In a robot's turning joint, the frame rests on a large bearing and is also bolted to a reducer through an iron deck. The two heights never agree exactly. This part makes up the difference between deck and frame, so that neither unit strains the other.

- Contact faces: flat rings from 392 to 446 mm in diameter. The frame's recess is 446.2 mm wide.
- The space inside 392 mm belongs to a motor.
- Twelve M12 screws on a 414 mm circle pass through, with about 60 kN in each.
- The joint passes up to 5.8 kN·m by friction.
- Gap, measured at each assembly: 0.2 to 0.8 mm.
- One per robot, 100 robots a year.

The gap is known only when the parts lie on the bench, so the piece must come in several thicknesses and otherwise be simple. I cut it from stainless shim stock by laser. The nominal thickness is 0.5 mm, and the fitter picks between 0.2 and 0.8.

A full ring supports the frame all the way round; loose washers at the screws would let the faces bend between them. It is 392 mm inside, flush with the motor's space, and 444 mm outside, so that it drops into the recess. Twelve 13.5 mm holes leave at least 4 mm of metal toward the bore.

Friction is ample: 12 × 60 kN × 0.1 × 0.207 m = 14.9 kN·m against 5.8. Stainless stock won't rust in a joint that is rarely opened.

The model, in CadQuery:

```python
"""Deck shim. Matches the reducer's height to the slewing bearing's, so that neither strains the other."""

import cadquery as cq

CLEAR = {3: 3.4, 4: 4.5, 5: 5.5, 6: 6.6, 8: 9, 10: 11, 12: 13.5, 16: 17.5}
SHIM_T = 0.5  # nominal; each is chosen on assembly from 0.2 to 0.8

SLEW_BORE = 446
CASE_BOLTS = (414, 12, 15)
NECK_BORE_R = 196

bore = 2 * NECK_BORE_R
outside = SLEW_BORE - 2
thickness = SHIM_T
bolt_circle, count, start = CASE_BOLTS
d = CLEAR[12]

result = (
    cq.Workplane("XY")
    .circle(outside / 2)
    .circle(bore / 2)
    .extrude(thickness)
    .faces(">Z")
    .workplane(origin=(0, 0, 0))
    .polarArray(bolt_circle / 2, start, 360, count)
    .hole(d)
)
```
